A robot's elbow housing is open at the back, so that a motor and its cables can go in. Close that opening; it will be hosed with strong jets and opened for service.

From the elbow joint's axis, x forward and z up, in mm: the housing's joint face is at x −30, in a recess 55 wide. The opening is 43 wide, from z −37 to 51.5. Four M3 threads are at y ±9, z −42.5 and 55.5. The housing's rounded skin meets the joint from about z −51 to 63 and should carry on smoothly. A rubber gasket, 1 thick, is squeezed to 0.8.

The motor is 40 square, on z −13.4, and its tail stands out to x −41.5.

The elbow swings in a trough of the upper arm. Stay within 74 of the joint's axis in the middle plane, and within 68 at 27 to the side. 300 a year.

The motor stands 11.5 mm out of the opening, so a flat plate won't do. The cap is a shell that continues the housing's crowned back to x −58. Its skin stays within about 71 mm of the joint's axis, inside the 74 mm trough, and there is room for the leads behind the motor.

Such a double curve suits casting. A356 in sand needs only a pattern, and the joint face is then milled flat. The wall is 3.5 mm in the curved back and about 4.7 mm in the flat sides. The sides have 1.2° of draft and the inside 2°, so the pattern lifts out.

The cap is 54.1 mm wide at the joint, 0.4 mm short of the recess on each side. Inside it is 45 mm wide, which clears the motor by about 2 mm a side.

Above and below the opening the shell stays solid. The four screws sit there, outside the opening, in 6.2 mm counterbores with 3.7 mm of metal under each head. The cap's inside is less high than the opening, from z −36 to 49, which leaves 3.6 mm of wall beside each counterbore. At the opening's full height the upper two would leave only 1.1 mm, which a sand casting can't be relied on to keep whole, and a jet would get in through a hole there; the lower two would leave 2.6 mm, less than the rest of the shell. The motor still has about 2 mm below it. Solid rubber suits this narrow joint, since the screws bear straight through it.

CAD program (FreeCAD, mm):

```python
"""Elbow cap."""

import math
import FreeCAD as App
import Part
from FreeCAD import Vector

COVER_WALL = 3.5
STOCK = 2  # left on cast faces that are machined
DRAFT = 1.2  # degrees
RUBBER_GAP = 0.8
CLEAR = {2: 2.4, 2.5: 2.9, 3: 3.4, 4: 4.5, 5: 5.5, 6: 6.6}  # ISO 273 medium
SINK = {3: 6.2, 4: 8, 5: 9.5}  # counterbores
ELBOW_FRONT = 123
ELBOW_ROWS = [(-58, 20, -7, 20), (-55, 30, -23, 35), (-48, 37, -37, 49), (-35, 42, -49, 61), (-18, 44, -56, 69), (0, 44.5, -58, 72),
              (29, 44.5, -54, 72), (60, 45, -44, 72), (90, 47.5, -33.5, 71.5), (ELBOW_FRONT + STOCK, 50, -30, 70.5)]  # x, half width, bottom, top
HATCH_JOINT, HATCH_HALF, HATCH_SEAT, HATCH_WAY = -30, 27.5, -34.5, (-21.5, 21.5, -37, 51.5)  # rear cap and the way behind it
HATCH_SCREWS = [(y, z) for y in (-9, 9) for z in (-42.5, 55.5)]
HATCH_ROOM = (-36, 49)  # bottom and top of the cap's inside: leaves 3.6 of wall beside each counterbore


def faired(rows, count=22):
    """Rows at even steps, on curves that pass through the given ones and never overshoot them."""
    steps = [math.hypot(b[0] - a[0], max(abs(v - u) for u, v in zip(a[1:], b[1:]))) for a, b in zip(rows, rows[1:])]
    rates = [[(v - u) / h for u, v in zip(a, b)] for a, b, h in zip(rows, rows[1:], steps)]
    slopes = [rates[0], *([2 * p * q / (p + q) if p * q > 0 else 0 for p, q in zip(a, b)] for a, b in zip(rates, rates[1:])), rates[-1]]
    out = []
    for i in range(count):
        s, k = i * sum(steps) / (count - 1), 0
        while k < len(steps) - 1 and s > steps[k]:
            s, k = s - steps[k], k + 1
        t, h = s / steps[k], steps[k]
        out.append([(1 + 2 * t) * (1 - t) ** 2 * a + t * (1 - t) ** 2 * h * p + t * t * (3 - 2 * t) * b + t * t * (t - 1) * h * q
                    for a, b, p, q in zip(rows[k], rows[k + 1], slopes[k], slopes[k + 1])])
    return out


def elbow_loft(wall=0):
    """A crowned back between two creases, on flanks that run round the belly."""
    rows = ELBOW_ROWS
    if wall:
        slope = lambda k, i: (rows[min(k + 1, len(rows) - 1)][i] - rows[k - 1][i]) / (rows[min(k + 1, len(rows) - 1)][0] - rows[k - 1][0])
        rows = [(rows[k][0], *(rows[k][i] + way * wall * math.hypot(1, slope(k, i)) for i, way in ((1, -1), (2, 1), (3, -1)))) for k in range(2, len(rows))]
        rows = [(ELBOW_ROWS[0][0] + wall, 20, -10, 23), *rows]
    flank = [(0.74, 0.875), (0.94, 0.69), (1, 0.48), (0.94, 0.29), (0.75, 0.135), (0.42, 0.035)]
    wires = []
    for x, half, low, top in faired(rows):
        at = lambda y, z: Vector(x, y * half, low + z * (top - low))
        back = Part.Arc(at(-0.74, 0.875), at(0, 1), at(0.74, 0.875))
        belly = Part.BSplineCurve()
        belly.interpolate(Points=[*(at(y, z) for y, z in flank), at(0, 0), *(at(-y, z) for y, z in flank[::-1])],
                          Parameters=[float(i) for i in range(13)])
        wires.append(Part.Wire([back.toShape(), belly.toShape()]))
    return Part.makeLoft(wires, True, False, False, 8)


def outline(x, half, low, top, r=0):
    """A rectangle across X, with round corners if r is given."""
    if not r:
        return Part.makePolygon([Vector(x, y, z) for y, z in ((half, top), (-half, top), (-half, low), (half, low), (half, top))])
    arcs = []
    for i, (y, z) in enumerate(((half - r, top - r), (r - half, top - r), (r - half, low + r), (half - r, low + r))):
        angles = [math.radians(90 * i + turn) for turn in (0, 45, 90)]
        arcs.append([Vector(x, y + r * math.cos(a), z + r * math.sin(a)) for a in angles])
    edges = []
    for arc, following in zip(arcs, arcs[1:] + arcs[:1]):
        edges += [Part.Arc(*arc).toShape(), Part.LineSegment(arc[2], following[0]).toShape()]
    return Part.Wire(edges)


def tapered(x, half, low, top, length, taper, r=0):
    """A block that narrows from x towards -X."""
    inset = length * math.tan(math.radians(taper))
    return Part.makeLoft([outline(x, half, low, top, r),
                          outline(x - length, half - inset, low + inset, top - inset, r - inset if r else 0)], True, True)


def hatch_form():
    joint = HATCH_JOINT + 1
    room = tapered(joint + 1, HATCH_WAY[1] + 1, *HATCH_ROOM, 32, 2, 3).common(elbow_loft(COVER_WALL))
    hatch = tapered(joint, HATCH_HALF - 0.4, -80, 80, 32, DRAFT).common(elbow_loft())
    return hatch, room


def make_elbow_cap():
    hatch, room = hatch_form()
    face = HATCH_JOINT - RUBBER_GAP

    # joint face
    cuts = [Part.makeBox(2, 62, 124, Vector(face, -31, -56))]

    for y, z in HATCH_SCREWS:
        # screw holes
        start = HATCH_SEAT - 1.2
        cuts.append(Part.makeCylinder(CLEAR[3] / 2, face + 0.2 - start, Vector(start, y, z), Vector(1, 0, 0)))
        # screw seats
        cuts.append(Part.makeCylinder(SINK[3] / 2, HATCH_SEAT + 48.2, Vector(-48.2, y, z), Vector(1, 0, 0)))

    cap = hatch.cut(room)
    for tool in cuts:
        cap = cap.cut(tool)
    return cap


result = make_elbow_cap()
Part.show(result)
```
